We need the body of a 60 mm square servo motor, 53 mm long between two end brackets. It holds the stator and carries off its heat. Zero is the front end; angles run anticlockwise seen from the rear, with the top at 90°. Sizes are in mm.

The stator is a steel stack, Ø52.08, from 9 to 39, and must not slip at 1.91 N m, hot or cold. Its lug, 3 wide, reaches out to radius 26.9 at 270°. Bracket spigots are Ø51 in front and Ø52 behind, 1.5 long.

On a 58 circle, M3 tie bolts pass right through at 30° and every 90°, and M3 cover screws enter from the rear at 60° and every 90°. M5 heads, Ø8.5, on a 70 circle at the corners must be reachable from behind.

On top, a grommet with a 9.7 × 3.9 neck sits at 48.5, and two M2 screws, 13 apart, at 43.5. Build 3,000 a year.

The outline, the lug's groove and the tie bolts' holes run the full length, so an extruded 6063-T6 section gives them all. It is sawn, bored, milled for the grommet's window, tapped and painted.

The stack is held by shrinking. A 52 mm bore gives 0.08 mm of interference, which stretches the 4 mm wall to about 69,000 × 0.08/52 = 106 MPa. The groove thins the wall to 2.95 mm, where that becomes about 145 MPa. Aluminium grows more than steel when hot, but at 80 degrees above room temperature about 40% of the grip remains. Ahead of 9 mm the bore drops to 51 mm, and that step stops the stack.

Corner flutes of 5.25 mm radius give the M5 heads 1 mm of clearance all round. The groove has 0.15 mm of play about the lug.

The window on top is 9.4 × 3.6 mm, so the grommet's neck is squeezed. The M2 holes are tapped through 4.8 mm of wall.

The part in build123d (millimetres):

```python
"""Frame."""

import math
from build123d import *

class R(float):
    """Marks a corner of a section as rounded to this radius; a plain number there is a chamfer."""


CORE = {2: 1.6, 2.5: 2.05, 3: 2.5, 4: 3.3, 5: 4.2, 6: 5.0}
CLEAR = {2: 2.4, 2.5: 2.9, 3: 3.4, 4: 4.5, 5: 5.5, 6: 6.6, 8: 9.0}
MOTOR_CIRCLE = 70
MOTOR = 60
FLUTE_R = 5.25
LOBE_R = 2.5
FLUTE = MOTOR_CIRCLE / 2 / math.sqrt(2)
FRAME_BACK = 6
FRAME_L = 53
TIE_CIRCLE = 58
TIE_SCREW = 3
TIE_START = 30
COVER_SCREW = 3
COVER_SCREW_START = 60
COVER_THREAD = 7
COVER_DRILL = 9
FRAME_BORE = 51
STATOR_SEAT = 52
STACK_BACK = 15
FRAME_ROOM = [(FRAME_BORE + 1, 0), (FRAME_BORE, 0.5), (FRAME_BORE, STACK_BACK - FRAME_BACK), (STATOR_SEAT, STACK_BACK - FRAME_BACK), (STATOR_SEAT, FRAME_L - 0.5), (STATOR_SEAT + 1, FRAME_L)]
WINDOW_BACK, WINDOW_L, WINDOW_W = 54.5, 9.4, 3.6  # for the power wires, under their outlet
LUG_R, LUG_SIZE, LUG_ANGLE, LUG_PLAY = 25.5, (2.8, 3), 270, 0.15  # the stator is clocked by its insulators' lugs, in a groove along the frame
OUTLET_BACK = 50.5
OUTLET_SCREW = 2
OUTLET_SPAN = 13
OUTLET_SCREW_Y = 1
DOWN = (Align.CENTER, Align.CENTER, Align.MAX)


def polar(r, angle):
    return r * math.cos(math.radians(angle)), r * math.sin(math.radians(angle))


def half_section(outside, inside=()):
    """The face that is revolved about z to give a turned piece."""
    corners = [*outside, *reversed(inside or [(0, outside[0][1]), (0, outside[-1][1])])]
    with BuildSketch(Plane.XZ) as section:
        Polygon(*[(d / 2, z) for d, z, *_ in corners], align=None)
        for d, z, *edge in corners:
            for size in edge:
                corner = section.vertices().sort_by_distance((d / 2, z, 0))[0]
                fillet(corner, size) if isinstance(size, R) else chamfer(corner, size)
    return section.sketch


def sink(d, depth, lead_in=0):
    """A flat-bottomed hole down from each current location."""
    Cylinder(d / 2, depth, align=DOWN, mode=Mode.SUBTRACT)
    if lead_in:
        Cone(d / 2, d / 2 + lead_in, lead_in, align=DOWN, mode=Mode.SUBTRACT)


def tapped(size, thread, drill):
    """A blind tapped hole down from each current location."""
    sink(CORE[size], drill)
    sink(size, thread, 0.2)


def bolt_circle(d, count, start, z, from_below=False):
    """Places on a circle at z, with their z axes out of the face: up, or down for a face that looks toward -z."""
    return [Pos(*polar(d / 2, start + 360 * k / count), z) * Rot(180 * from_below, 0, 0) for k in range(count)]


def motor_outline(inset=0.0, z=0.0):
    """The motor's square with its four fluted corners."""
    with BuildSketch(Plane.XY.offset(z)) as outline:
        Rectangle(MOTOR - 2 * inset, MOTOR - 2 * inset)
        corner = FLUTE - FLUTE_R + MOTOR / 2
        with GridLocations(2 * corner, 2 * corner, 2, 2):
            RectangleRounded(MOTOR + 2 * inset, MOTOR + 2 * inset, FLUTE_R + inset, mode=Mode.SUBTRACT)
        fillet([v for v in outline.vertices() if max(abs(v.X), abs(v.Y)) > MOTOR / 2 - inset - 0.01], max(LOBE_R - inset, 1.2))
    return outline.sketch


def lug_outline(play=0.0):
    """An insulator's lug; with play, the frame's groove."""
    with BuildSketch() as lug:
        with PolarLocations(LUG_R, 1, LUG_ANGLE):
            RectangleRounded(*[size + 2 * play for size in LUG_SIZE], 0.5 + play)
    return lug.sketch


with BuildPart() as frame:
    extrude(motor_outline(), FRAME_L)
    extrude(lug_outline(LUG_PLAY), FRAME_L, mode=Mode.SUBTRACT)
    revolve(half_section(FRAME_ROOM), Axis.Z, mode=Mode.SUBTRACT)
    with Locations(*bolt_circle(TIE_CIRCLE, 4, TIE_START, FRAME_L)):
        sink(CLEAR[TIE_SCREW], FRAME_L)
    with Locations(*bolt_circle(TIE_CIRCLE, 4, COVER_SCREW_START, FRAME_L)):
        tapped(COVER_SCREW, COVER_THREAD, COVER_DRILL)
    with BuildSketch(Plane.XZ.offset(-MOTOR / 2)):
        with Locations((0, WINDOW_BACK - FRAME_BACK)):
            SlotOverall(WINDOW_L, WINDOW_W)
        with Locations((0, OUTLET_BACK - OUTLET_SCREW_Y - FRAME_BACK)), GridLocations(OUTLET_SPAN, 0, 2, 1):
            Circle(OUTLET_SCREW / 2)
    extrude(amount=MOTOR / 4, mode=Mode.SUBTRACT)

result = frame.part
```
